A feeler that detects test tubes hangs from this small lever inside an arm. A knob swings the lever between two settings. Datum: the lever's pivot, x toward the feeler; heights from the arm's underside, mm.
- Pivot: a Ø2 grooved pin, fixed in the lever, between bearings that end at 26 and start at 32.2.
- Feeler: hangs on its own Ø2 steel pin at (31.5, 5.2), bare from height 15.5 to 33.6; a push-on washer on the pin's upper end rests on the lever and carries it. It must rock 10° and no more; a Ø3 peg on it stands 8 mm from its pin, toward the pivot, up to height 28.7.
- Tubes push the feeler sideways with 0.37 N at height −14. Its return spring gives only 0.9 N mm, so friction must stay below half of that.
- Knob: a Ø3 crank pin at (39, 6.7) or (39, 2.3), reaching down to 26.4.
- A 0.5 mm spring wire enters from below at (3.6, −1).
- Dry; 2,000 a year.

Friction on the feeler's pin decides the shape. The tube pushes far below the lever, so the pin jams crosswise in its bore. In a plate only 3 mm thick the two edge forces would add up to about 10 N; at a friction coefficient of 0.15 and 1 mm radius that is 1.5 N mm, more than the return spring has. A boss from height 15.7 to 31 brings the sum to 1.8 N and the friction to about 0.3 N mm.

The rest is a 3 mm plate with a hub 6 mm high for the pivot pin, which is pressed in at 1.98 mm. Acetal slides on steel without grease, and moulding forms boss, hub and slots in one go. The long bore is cored small and drilled to 2.1 mm, since draft would spoil its fit.

One slot, 3.1 mm wide, takes the crank pin in both settings. A short slot across the feeler's peg ends its rock at 10°. A 1 mm hole holds the spring wire.

The part in build123d (millimetres):

```python
"""Link. Its spring keeps the slot's flank on the knob's pin, which is near dead centre in both settings. A thin steel pin in a long boss keeps the feeler's friction to 0.3 N mm.
The pivot stands at PILLAR_AT, not at the origin, and the feeler's pin at STUD_AT; z is the height from the arm's underside."""

import math
from build123d import *

DRAFT = 0.6  # degrees, on the bosses and the long cored bore
KNOB_AT = (75, 7)
CRANK = 2.2
CRANK_D = 3
PILLAR_AT = (36, 2.5)
LINK_Z = 26
LINK_T = 3
LINK_HUB = 6
PIN_D = 2
TWIST_R = 3.6
TWIST_BEND = 1
STUD_AT, STUD_D, STUD_FOOT, STUD_SEAT, ROCK, STOP_X, STOP_D = (67.5, 7.7), 2, 15.7, 31, 10, -8, 3
STUD_BORE = STUD_D + 0.1
STUD_BOSS = 5


def tan(degrees):
    return math.tan(math.radians(degrees))


def turned(profile, place=Location(), mode=Mode.ADD):
    """Revolves (radius, z) corners about the z of place."""
    with BuildSketch(Plane(place * Plane.XZ.location)) as section:
        Polygon(*profile, align=None)
    revolve(section.sketch, Axis(place.position, Plane(place).z_dir), mode=mode)


def peg(place, d, z0, z1, draft=DRAFT, mode=Mode.ADD):
    """A round boss or hole that is d across at z0 and narrows toward z1."""
    turned([(0, z0), (d / 2, z0), (d / 2 - abs(z1 - z0) * tan(draft), z1), (0, z1)], place, mode)


def hole(place, d, z0, z1, lead=0.0, draft=0.0):
    """A hole that is d across at z1, with a lead-in at z0; a cored one widens toward z0."""
    way, mouth = math.copysign(lead, z1 - z0), d / 2 + abs(z1 - z0) * tan(draft)
    turned([(0, z0), (mouth + lead, z0), *([(mouth, z0 + way)] if lead else []), (d / 2, z1), (0, z1)], place, Mode.SUBTRACT)


def raised(outline, z0, z1, draft=0.0, place=Location(), mode=Mode.ADD):
    """Extrudes a sketch that lies at z0 to z1, narrowing by the draft."""
    faces = [f if f.normal_at().Z * (z1 - z0) > 0 else -f for f in outline.faces()]
    extrude([f.moved(place * Pos(0, 0, z0)) for f in faces], amount=abs(z1 - z0), taper=draft, mode=mode)


def hull(circles):
    """The outline of a taut band round (x, y, radius) circles, which are listed counter-clockwise."""
    spans = []
    for (x0, y0, r0), (x1, y1, r1) in zip(circles, circles[1:] + circles[:1]):
        out = math.atan2(y1 - y0, x1 - x0) - math.acos((r0 - r1) / math.hypot(x1 - x0, y1 - y0))
        spans.append([(x + r * math.cos(out), y + r * math.sin(out)) for x, y, r in ((x0, y0, r0), (x1, y1, r1))])
    with BuildSketch() as outline:
        with BuildLine():
            for (a, b), (c, _) in zip(spans, spans[1:] + spans[:1]):
                TangentArc(b, c, tangent=Line(a, b) % 1)
        make_face()
    return outline.sketch


CUT = Mode.SUBTRACT
CRANK_AT = (KNOB_AT[0], KNOB_AT[1] + CRANK)
SLOT_ANGLE = math.degrees(math.atan2(CRANK_AT[1] - PILLAR_AT[1], CRANK_AT[0] - PILLAR_AT[0]))
SLOT_L = math.dist(CRANK_AT, PILLAR_AT) - math.dist(KNOB_AT, PILLAR_AT) + CRANK + 0.6
TWIST_EYE = (PILLAR_AT[0] + TWIST_R, PILLAR_AT[1] - TWIST_BEND)
drilled = True

stop = Pos(*STUD_AT)
with BuildPart() as link:
    raised(hull([(*PILLAR_AT, 5.4), (*STUD_AT, 4), (*CRANK_AT, 3.4), (STUD_AT[0] + STOP_X, STUD_AT[1] + 0.7, 4)]), LINK_Z, LINK_Z + LINK_T)
    peg(Pos(*PILLAR_AT), 5.2, LINK_Z + LINK_T, LINK_Z + LINK_HUB)
    for z0, z1 in ((LINK_Z + LINK_T, STUD_SEAT), (LINK_Z, STUD_FOOT)):
        peg(stop, STUD_BOSS, z0, z1)
    hole(Pos(*PILLAR_AT), PIN_D - 0.02, LINK_Z + LINK_HUB, LINK_Z)
    hole(stop, STUD_D - 0.5, STUD_FOOT, STUD_SEAT, 0.5, DRAFT)
    if drilled:
        hole(stop, STUD_BORE, STUD_FOOT, STUD_SEAT)
    hole(Pos(*TWIST_EYE), 1, LINK_Z, LINK_Z + LINK_T)
    with BuildSketch() as slots:
        with Locations(Pos(*CRANK_AT) * Rot(0, 0, SLOT_ANGLE) * Pos(0.3 - SLOT_L / 2, 0.1)):  # the pin lies on the sprung flank
            SlotCenterToCenter(SLOT_L, CRANK_D + 0.1)
        with Locations(stop * Rot(0, 0, -ROCK / 2) * Pos(STOP_X * math.cos(math.radians(ROCK / 2)), 0)):
            SlotCenterToCenter(-2 * STOP_X * math.sin(math.radians(ROCK / 2)) - 0.2, STOP_D + 0.2, rotation=90)
    raised(slots.sketch, LINK_Z, LINK_Z + LINK_T, mode=CUT)

result = link.part
```
